Under a 7.7 kg wafer pod, this plate joins the shell to load port, conveyor and handles; x runs right and y rearward from the wafers' axis, z up from its flat underside, 1.5 mm above the port. It meets shell bosses at (±134, 17), z 14, and at (±26, 0) and (±26, −96), z 11; ears, at z 11, of three 55 x 33 groove blocks at (±26, 94), (±108.5, −43.8) and (±78.8, −86.5), the blocks lying radially, centred 11 inward of (±115, −80) and (0, 120); handle feet at (±184, −13) and (±184, 48), z 33; removable 38.8 mm grommets at (±88, −115) and (±72, 112), in round shell sleeves 43.5 across that reach down to z 4; 10 mm sensing holes at (±34, 156) and (±58, 150), any of which may take a snap-in plug with a 13 x 1.5 head, flush with the underside, and catches just above z 13; fork-lift pins, in 12 mm holes, at (±174, 28); and an upright 3.85 x 23 tag at (0, 156). The shell's underside lies at z 16.5 to 17 in front of y −106, then climbs to 24.5 at y −88 and 27 at the tag; at y −114 its sides, rounded 10 below, stand at x ±174, and its door frame hangs down to z 4 in front of y −138. Clamps pull 100 N in 34 x 22 openings at (0, 0) and (0, −96), one handle may lift everything, and 20,000 light plates are needed yearly.

Stiffness for little mass is the task, so the plate is a 3.5 sheet on 2.5 ribs, injection-moulded in dissipative polycarbonate, with triangular windows between the ribs at each side.

- A 13 high fence runs 14 in from the edge at the sides and rear. The flat strips outside it run on the conveyor.
- Two cross beams, 22 high, pass the middle at y −26 and 28 and carry the clamps' pull outward. Ribs box in both clamp openings, and the screws at x ±26 sit 9 from their edges.
- Every screw enters from below through a cored cup and bears on a 3 thick land, so no head stands below the underside.
- The handles' feet stand on hollow columns, which keep the wall even up to z 33.
- Holes of 40 let the grommets out without removing the plate.
- The tag drops into a sheath from above.

Bending under the clamps has to stay below the 1.5 gap, and is to be tested.

The part in CadQuery (millimetres):

```python
"""Base plate. One flat underside serves as the conveyor rails and sensing pads of SEMI E47.1, two windows as its retaining features"""

from math import atan2, degrees, hypot
import cadquery as cq

DRAFT, FINE_DRAFT = 1, 0.6  # degrees; the smaller in the sensing holes and the tag's bore
PLAY = 0.2
RIB = 2.5
SIDES = (-1, 1)
CLEAR = 4.5
HEAD_ROOM = 9
LAND = 3
DATUM = -1.5  # plane of the load port pins' feet
PINS = [(-115, -80), (115, -80), (0, 120)]
APEX = DATUM + 14.5
KEY_X = 129
PLAN_R = 40
FLOOR_Z = 24.5
BASE_T, BASE_RIB_Z, RAIL_W = 3.5, 13, 14
BASE_PLAN = [(201, -161), (201, 87), (104, 184)]
FENCE_Y, TRUSS_X, BAYS, GUSSET_AT, FORK_HOLE_X = -137, 145, (-80, -26, 28), (180, -114), 174
GROOVE_L = 55
GROOVE_IN = 11
EAR = (-15, 26)
EAR_Z = 11
EAR_T = 3
GROOVE_W = 2 * APEX + 7
SIDE_SCREW, CLAMP_WINDOWS, CLAMP_WINDOW, BEAM_Z = (134, 17), [(0, 0), (0, -96)], (34, 22), 22
BASE_DRAINS = [(-85, 0), (85, 0), *[(0, y) for y in (-125, -52, -22.5, 23.5)]]
INFO_PADS, INFO_D, INFO_HEAD = [(-58, 150), (-34, 156), (34, 156), (58, 150)], 10, (13, 1.5)
TAG_AT, TAG_Z, TAG_D, TAG_L = (0, 156), 3, 3.85, 23
FOOT_X, FOOT_Y, FOOT_Z = 184, (-13, 48), 33
OUTLETS, INLETS = [(-88, -115), (88, -115)], [(-72, 112), (72, 112)]
PORTS = OUTLETS + INLETS
PORT_D = 38
PORT_BORE = 33


def turned(x, y, angle):
    """A place in the plan, turned about the vertical."""
    return cq.Location((x, y, 0), (0, 0, 1), angle)


GROOVES = [turned(0, 0, degrees(atan2(y, x))) * cq.Location((hypot(x, y) - GROOVE_IN, 0, 0)) for x, y in PINS]
EARS = [(g * cq.Location((EAR[0], s * EAR[1], 0))).toTuple()[0][:2] for g in GROOVES for s in SIDES]
SIDE_SCREWS = [(s * SIDE_SCREW[0], SIDE_SCREW[1]) for s in SIDES]
CLAMP_SCREWS = [(s * EAR[1], y) for s in SIDES for _, y in CLAMP_WINDOWS]
FEET = [(s * FOOT_X, y) for s in SIDES for y in FOOT_Y]


def drafted(profile, z0, z1, draft=DRAFT):
    """Extrudes a profile from height z0 to z1, narrowing by the draft."""
    feature = profile.extrude(abs(z1 - z0), taper=draft)
    if z1 < z0:
        feature = feature.mirror("XY")
    return feature.translate((0, 0, z0))


def post(places, d, z0, z1, draft=DRAFT):
    """Round bosses or cored holes, d across at z0."""
    return drafted(cq.Workplane("XY").pushPoints(places).circle(d / 2), z0, z1, draft)


def pad(places, length, width, z0, z1, draft=DRAFT, r=0):
    """Ribs, pads or pockets, length by width at z0."""
    profile = cq.Workplane("XY").pushPoints(places)
    if r:
        profile = profile.sketch().rect(length, width).vertices().fillet(r).finalize()
    else:
        profile = profile.rect(length, width)
    return drafted(profile, z0, z1, draft)


def plan(half, inset):
    """A symmetric outline seen from above, rounded behind its front corners."""
    points = [*half, *[(-x, y) for x, y in half[::-1]]]
    outline = cq.Wire.makePolygon([cq.Vector(x, y, 0) for x, y in points], close=True)
    if inset:
        outline = outline.offset2D(-inset, "intersection")[0]
    rear = [v for v in outline.Vertices() if v.Center().y > 0]
    return cq.Workplane(obj=outline.fillet2D(PLAN_R - inset, rear)).toPending()


fence = [(BASE_PLAN[0][0], FENCE_Y - RAIL_W), *BASE_PLAN[1:]]
span, bay, truss_l = BASE_PLAN[0][0] - RAIL_W - 1 - TRUSS_X, BAYS[1] - BAYS[0], 258

plate = drafted(plan(BASE_PLAN, 0), 0, BASE_T)
plate = plate.edges().filter(lambda e: e.Length() < 2 * BASE_T).sort(lambda e: e.Center().y)[:2].fillet(9)
# set back under the door frame
plate = plate.cut(pad([(0, BASE_PLAN[0][1])], 2 * KEY_X + 58, 40, BASE_T, 0, r=5))
plate = plate.union(drafted(plan(fence, RAIL_W), BASE_T, BASE_RIB_Z))
plate = plate.cut(drafted(plan(fence, RAIL_W + RIB), BASE_RIB_Z, BASE_T))

for s in SIDES:  # truss between each rail and the middle
    mid = s * (TRUSS_X + span / 2)
    first, second = [(mid, y + bay / 2) for y in BAYS[:2]]
    slope = -s * degrees(atan2(bay, span))
    plate = (
        plate.union(pad([(s * TRUSS_X, FENCE_Y + 0.5 + truss_l / 2)], RIB, truss_l, BASE_T, BASE_RIB_Z))
        .union(pad([(mid, y) for y in BAYS[:2]], span, RIB, BASE_T, BASE_RIB_Z))
        .union(pad([turned(*place, slope) for place in (first, second)], hypot(span, bay) - 1, RIB, BASE_T, BASE_RIB_Z))
        .union(pad([(s * GUSSET_AT[0], GUSSET_AT[1])], 13, RIB, BASE_T, FLOOR_Z))
    )
    corners = [(-s * 16, -23), (s * 13, -23), (-s * 16, 16)][::s]
    window = cq.Wire.makePolygon([cq.Vector(x, y, 0) for x, y in corners], close=True)
    windows = (
        cq.Workplane("XY")
        .pushPoints([turned(*first, 0), turned(*first, 180), turned(*second, 0)])
        .eachpoint(lambda loc: window.moved(loc), True)
    )
    plate = plate.cut(drafted(windows, BASE_T, 0))
    plate = plate.cut(post([(s * FORK_HOLE_X, BAYS[2])], 12, BASE_T, 0))  # fork-lift pin hole

# The load port's clamps hook over the edges of two windows, which are boxed in by ribs and screwed to the shell
beam_l = EARS[-1][1] - FENCE_Y - 1
window_ribs = [(x, y + s * (CLAMP_WINDOW[1] + 16) / 2) for x, y in CLAMP_WINDOWS for s in SIDES]
plate = (
    plate.union(pad([(0, y) for y in BAYS[1:]], 2 * TRUSS_X, RIB, BASE_T, BEAM_Z))
    .union(pad([(s * EAR[1], (FENCE_Y + 1 + EARS[-1][1]) / 2) for s in SIDES], RIB, beam_l, BASE_T, EAR_Z))
    .cut(pad(CLAMP_WINDOWS, *CLAMP_WINDOW, BASE_T, 0, r=5))
    .union(pad(window_ribs, 2 * EAR[1], RIB, BASE_T, EAR_Z))
    .cut(pad(BASE_DRAINS, 20, 3.5, BASE_T, 0, r=1.5))
)

# Hollow columns under the handles' feet, and cups for the screw heads
for places, top, bore in (
    (FEET, FOOT_Z, HEAD_ROOM + 4),
    (EARS + CLAMP_SCREWS, EAR_Z, HEAD_ROOM),
    (SIDE_SCREWS, EAR_Z + EAR_T, HEAD_ROOM),
):
    plate = (
        plate.union(post(places, bore + 2 * RIB, BASE_T, top))
        .cut(post(places, bore, 0, top - LAND))
        .cut(post(places, CLEAR, top - LAND, top, 0))
    )

plate = plate.cut(pad(GROOVES, GROOVE_L + 3 * PLAY, GROOVE_W + 3 * PLAY, BASE_T, 0))
# grommet, valve and filter come out through these holes
plate = plate.cut(post(PORTS, PORT_D + 2, BASE_T, 0))
plate = plate.cut(pad([(x, FENCE_Y) for x, _ in OUTLETS], PORT_BORE, 4 * RIB, BASE_RIB_Z, BASE_T))
plate = (
    plate.union(post(INFO_PADS, INFO_D + 2 * RIB, BASE_T, BASE_RIB_Z))
    .cut(post(INFO_PADS, INFO_D, 0, BASE_RIB_Z, FINE_DRAFT))
    .cut(post(INFO_PADS, INFO_HEAD[0] + 2 * PLAY, 0, INFO_HEAD[1]))
)
# sheath of the tag; the shell's floor shuts it
plate = plate.union(post([TAG_AT], TAG_D + 2 * RIB, BASE_T, TAG_Z + TAG_L))
plate = plate.cut(post([TAG_AT], TAG_D + 0.9, TAG_Z + TAG_L, TAG_Z, FINE_DRAFT))

result = plate
```
